Housing for a side-looking camera on the left edge of a robot's roof. We need 300 a year and have no tooling money for it.

Datum: road under the rear axle; x forward, y left, z up. The camera's face is at (385, 348, 966), looking straight left. The camera is 24 mm across and 14 mm deep behind a 28 mm bezel. It is bedded in sealant, so that it can be prised out.

The roof behind is a smooth double-curved skin, supplied as data. It has a 10 mm hole behind the camera for the lead. The pod is bonded to the outside of the skin, with no screws. Rain, sun, and the odd branch or elbow.

The foot has to follow a double-curved roof and the inside is hollow, yet there is no money for a mould. Printing in PA12 powder gives both without a tool or supports, and the material is tough enough for branches. Paint protects it from the sun.

The shape is a blister that grows from a face of 38 x 36 mm, enough for the 28 mm bezel, to 82 x 52 mm at 30 mm behind it, and on toward 118 x 64 mm. It is cut off where it meets the skin. The widening foot gives the adhesive a longer line and lets branches slide off. The sections also drop as they go back, so that the pod runs out into the rising roof.

The face is 2.5 mm thick; the sides, measured square to their slope, thin to about 2 mm toward the foot. The back is open, so the lead runs straight from the roof's hole to the camera. The face has a 24.8 mm hole, which leaves 0.4 mm all round for the sealant. A hole of 24.2 mm would leave only 0.1 mm, which is too little: powder printing scatters by about 0.3 mm and paint narrows the hole further, so some cameras would not go in. The 28 mm bezel still covers the wider hole by 1.6 mm all round.

The model, in build123d:

```python
"""Left pod, drawn about the middle of the camera's face: x aft, y up, z out to the left."""

import math
from bisect import bisect
from functools import cache
from build123d import *

AFT = (-1, 0, 0)
LEFT = (0, 1, 0)


def sin(degrees):
    return math.sin(math.radians(degrees))


def cos(degrees):
    return math.cos(math.radians(degrees))


SKIN = [  # level sections: height, rear, front, half width, fullness of the rear and of the front corners
    (0, -350, 1040, 422, 7, 5.7),
    (60, -350, 1040, 422, 7, 5.7),
    (120, -350, 1040, 422, 7, 5.7),
    (210, -354, 1074, 433, 7, 5.7),
    (300, -356, 1104, 436, 7, 5.7),
    (400, -356, 1103, 436, 7, 5.7),
    (510, -356, 1091, 429, 7, 5.7),
    (620, -346, 1061, 415, 7, 5.6),
    (740, -334, 1017, 394, 7, 5.4),
    (850, -332, 962, 367, 7, 5.1),
    (922, -302, 908, 343, 7, 4.8),
    (974, -258, 850, 316, 7, 4.4),
    (1002, -215, 800, 270, 5.5, 3.8),
    (1023, -60, 730, 208, 3.2, 3),
    (1039, 100, 570, 126, 2.3, 2.3),
    (1045, 220, 430, 58, 2, 2),
    (1045, 320, 322, 1, 2, 2),
]
CAMERA_D = 24
POD_WALL = 2.5
SIDE_POD = Plane((385, 348, 966), x_dir=AFT, z_dir=LEFT)
SIDE_POD_ROWS = [(0, 38, 36, 0), (30, 82, 52, 2), (80, 118, 64, 10)]


def boss(d, z0, z1, points=((0, 0),), plane=Plane.XY, mode=Mode.ADD):
    """Cylinders on the open part, between two heights over a plane."""
    with Locations(*[plane.location * Pos(*p, (z0 + z1) / 2) for p in points]):
        Cylinder(d / 2, abs(z1 - z0), mode=mode)


@cache
def faired_rows():
    rows = SKIN
    for _ in range(6):
        between = [tuple(a + (b - a) * t for a, b in zip(p, q)) for p, q in zip(rows, rows[1:]) for t in (0.25, 0.75)]
        rows = [rows[0], *between, rows[-1]]
    return rows


def half_width(x, z):
    """Of the body at a point of the side view; negative outside it."""
    rows, z = faired_rows(), max(z, 0)
    k = bisect(rows, (z, math.inf))
    if k == len(rows):
        return -1
    t = (z - rows[k - 1][0]) / (rows[k][0] - rows[k - 1][0])
    _, rear, front, half, n_rear, n_front = (a + (b - a) * t for a, b in zip(rows[k - 1], rows[k]))
    u = (2 * x - rear - front) / (front - rear)
    n = n_front if u > 0 else n_rear
    return half * (1 - abs(u) ** n) ** (1 / n) if abs(u) < 1 else -1


def skin_point(fan, across):
    """The sections fan out from the nose (0) over the roof to the tail (180); each runs across from -90 to 90."""
    x, z = 350 + 22 * cos(fan), 30 * sin(fan)
    dx, dy, dz = 730 * cos(fan) * cos(across), 400 * sin(across), 1000 * sin(fan) * cos(across)
    inside, outside = 0, 2
    for _ in range(32):
        t = (inside + outside) / 2
        inside, outside = (t, outside) if abs(dy * t) < half_width(x + dx * t, z + dz * t) else (inside, t)
    return Vector(x + dx * t, dy * t, z + dz * t)


@cache
def skin_section(fan):
    """Points and normals of one section."""
    return [(skin_point(fan, a), (skin_point(fan, a + 0.2) - skin_point(fan, a - 0.2)).cross(skin_point(fan + 0.2, a) - skin_point(fan - 0.2, a)).normalized())
            for a in range(-90, 91, 5)]


def lofted(sections):
    """A solid through sections, each an outer row of points and an inner one, which may be empty."""
    wires = []
    for a, b in sections:
        curves = [Edge.make_spline(row, parameters=list(range(len(row)))) for row in (a, b[::-1]) if row]
        ends = [(a[-1], b[-1]), (b[0], a[0])] if b else [(a[-1], a[0])]
        wires.append(Wire([*curves, *(Edge.make_line(*end) for end in ends)]))
    return Solid.make_loft(wires)


@cache
def skin(outer, inner=None):
    """The layer between two heights over the outer surface, or the whole body under the first."""
    return lofted([[p + n * h for p, n in skin_section(fan) if h is not None] for h in (outer, inner)] for fan in range(0, 181, 4))


def pod_body(rows, wall=0):
    """A pod as one solid; with a wall, the room inside it and the camera's hole."""
    with BuildPart() as body:
        for depth, width, height, drop in rows:
            with BuildSketch(Plane.XY.offset(-max(depth, wall))):
                with Locations((0, -drop)):
                    RectangleRounded(width - 2 * wall, height - 2 * wall, 0.47 * min(width, height) - wall)
        loft()
        if wall:
            boss(CAMERA_D + 0.8, -2 * wall, 0)  # room for the scatter of printing, paint and sealant
    return body.part


def pod(face, rows):
    """A hollow blister on the skin, for a camera."""
    with BuildPart() as part:
        add(pod_body(rows))
        add(pod_body(rows, POD_WALL), mode=Mode.SUBTRACT)
        add(face.location.inverse() * skin(0), mode=Mode.SUBTRACT)
    return part.part


@cache
def make_left_pod():
    return pod(SIDE_POD, SIDE_POD_ROWS)


result = make_left_pod()
```
